- Houses the battery and control board of a prosthetic knee, sealed against rain and sweat. 300 a year.
- Datum: inner face of the flat cover that closes it, midway between its two screws; x out through the cover, y across, z up.
- Cover: two M3 screws on the midline, 51 mm apart, entering by 5 mm; 2 mm foam gasket, to be squeezed to 1.4; an O-ring 3 × 1 round each screw. Half rings on its inner face, 7.4 mm across inside and 2.5 high, locate a 7 mm pillar at each screw.
- Board: 57 × 35 × 1.6 mm, face toward the cover, notched 8 mm wide round both cover screws; four 2.2 × 6.5 tapping screws on 51 × 29.
- Cell: 8 × 30 × 42 mm, behind the board under a 3 mm foam pad.
- Leads: three of 1.2 mm through the top at y −8, 6 and 10; one of 0.8 through the bottom at y 7; two of 0.8 through each side at z 11 and 15. They are potted.
- Room: 41 mm wide; a moving cylinder passes at x −23.

I print it in PA12: posts, nests and notches come in one piece without a mould. 

It is 40 mm wide, 62 long and 20.5 deep, which leaves 2.5 mm to the moving cylinder. The walls are 1.8 mm and the floor 2.2. The cell lies in a low nest on the floor, and four posts hold the board 10.2 mm above it, so the pad is squeezed and keeps the cell still.

Two 7 mm pillars rise through the board's notches to the cover and take threaded inserts. They stand 1.4 mm above the rim, so the screws pull tight on the pillars and the gasket gets its set squeeze. They are tightened to 0.2 N m and no harder: each insert lies 0.8 mm below the cover with only its soft O-ring over it, and a screw forced further can pull it out of the plastic. Each pillar's top is recessed for its O-ring, and webs tie it to the end wall.

Each lead has an open notch in the rim, 0.6 mm larger all round. It is laid in with its plug on, then potted level.

The model, in build123d:

```python
"""Electronics tray. The brief's datum lies at x 43.5, z 47 here; x runs toward the cover, y toward the other leg, z up."""

from build123d import *

TRAY_X, TRAY_Z, TRAY_W, TRAY_WALL, TRAY_FLOOR = (23, 43.5), (16, 78), 40, 1.8, 2.2
TRAY_MID = sum(TRAY_Z) / 2
PILLAR_D = 7
PILLAR_PITCH = 51
INSERT_D = 4
SCREW_SEAL_SEAT = (5.4, 0.8)
BOARD_X = 35.4
BOARD_HOLES = (51, 29)
POST_D, POST_PILOT, BOARD_SCREW = 5.5, 1.7, (2.2, 6.5)
CELL = (8, 30, 42)
NEST_PLAY = 0.2
NEST_WALL = 1.2
NEST_H = 3
GASKET_GAP = 1.4
TRAY_R = 4
THICK_LEAD, THIN_LEAD = 1.2, 0.8  # of motor, Hall sensor and charging socket; of thermistor and gauges
POTTING_T = 0.6
MOTOR_WAY_Y, HALL_WAY_Y, CHARGE_WAY_Y = -8, 6, 10  # notches in the tray's upper wall
PROBE_WAY_Y, GAUGE_WAYS_Z = 7, (62, 58)  # in its lower wall, and in its sides
M3_SCREW_L = 8
MAX = (Align.CENTER, Align.CENTER, Align.MAX)
SIDES = (-1, 1)  # outer side first
FRONT = Plane.YZ


def facing(at, way):
    """The place whose z points that way."""
    return Plane(at, z_dir=way).location


PILLARS = [TRAY_MID - PILLAR_PITCH / 2, TRAY_MID + PILLAR_PITCH / 2]
TRAY_INSIDE, TRAY_RIM = TRAY_X[0] + TRAY_FLOOR, TRAY_X[1] - GASKET_GAP


def lead_way(d, y, z, out):
    """Where a lead comes out of the tray's wall; z points outward, x toward the rim."""
    return Plane((TRAY_RIM - POTTING_T - d / 2, y, z), x_dir=(1, 0, 0), z_dir=out).location


MOTOR_WAY, HALL_WAY, CHARGE_WAY = THICK_WAYS = [lead_way(THICK_LEAD, y, TRAY_Z[1], (0, 0, 1)) for y in (MOTOR_WAY_Y, HALL_WAY_Y, CHARGE_WAY_Y)]
PROBE_WAY = lead_way(THIN_LEAD, PROBE_WAY_Y, TRAY_Z[0], (0, 0, -1))
GAUGE_WAYS = {side: [lead_way(THIN_LEAD, side * TRAY_W / 2, z, (0, side, 0)) for z in GAUGE_WAYS_Z] for side in SIDES}
THIN_WAYS = [PROBE_WAY, *GAUGE_WAYS[-1], *GAUGE_WAYS[1]]


def posts():
    return [(sy * BOARD_HOLES[1] / 2, TRAY_MID + sz * BOARD_HOLES[0] / 2) for sy in (1, -1) for sz in (1, -1)]


length = TRAY_Z[1] - TRAY_Z[0]
with BuildPart() as tray:
    with BuildSketch(FRONT.offset(TRAY_X[0])):
        with Locations((0, TRAY_MID)):
            RectangleRounded(TRAY_W, length, TRAY_R)
    extrude(amount=TRAY_RIM - TRAY_X[0])
    chamfer(tray.faces().sort_by(Axis.X)[0].edges(), 1)
    with BuildSketch(FRONT.offset(TRAY_INSIDE)):
        with Locations((0, TRAY_MID)):
            RectangleRounded(TRAY_W - 2 * TRAY_WALL, length - 2 * TRAY_WALL, TRAY_R - TRAY_WALL)
    extrude(amount=TRAY_X[1], mode=Mode.SUBTRACT)
    with BuildSketch(FRONT.offset(TRAY_INSIDE)):  # nest of the cell
        with Locations((0, TRAY_MID)):
            RectangleRounded(CELL[1] + 2 * (NEST_PLAY + NEST_WALL), CELL[2] + 2 * (NEST_PLAY + NEST_WALL), NEST_WALL)
            Rectangle(CELL[1] + 2 * NEST_PLAY, CELL[2] + 2 * NEST_PLAY, mode=Mode.SUBTRACT)
    extrude(amount=NEST_H)
    with Locations(*[facing((BOARD_X, y, z), (1, 0, 0)) for y, z in posts()]):
        Cylinder(POST_D / 2, BOARD_X - TRAY_INSIDE, align=MAX)
        Hole(POST_PILOT / 2, BOARD_SCREW[1])
    with BuildSketch(FRONT.offset(TRAY_INSIDE)):  # webs from the pillars to the end walls
        with Locations((0, TRAY_MID)):
            Rectangle(PILLAR_D - 2, length - TRAY_WALL)
            Rectangle(PILLAR_D, PILLAR_PITCH, mode=Mode.SUBTRACT)
    extrude(amount=TRAY_RIM - TRAY_INSIDE - 1)
    with Locations(*[facing((TRAY_X[1], 0, z), (1, 0, 0)) for z in PILLARS]):
        Cylinder(PILLAR_D / 2, TRAY_X[1] - TRAY_INSIDE, align=MAX)
        CounterBoreHole(INSERT_D / 2, SCREW_SEAL_SEAT[0] / 2, SCREW_SEAL_SEAT[1], M3_SCREW_L)
    for d, ways in ((THICK_LEAD, THICK_WAYS), (THIN_LEAD, THIN_WAYS)):
        with Locations(*ways):
            Box(d + 2 * POTTING_T, d + 2 * POTTING_T, TRAY_WALL, align=MAX, mode=Mode.SUBTRACT)

result = tray.part
```
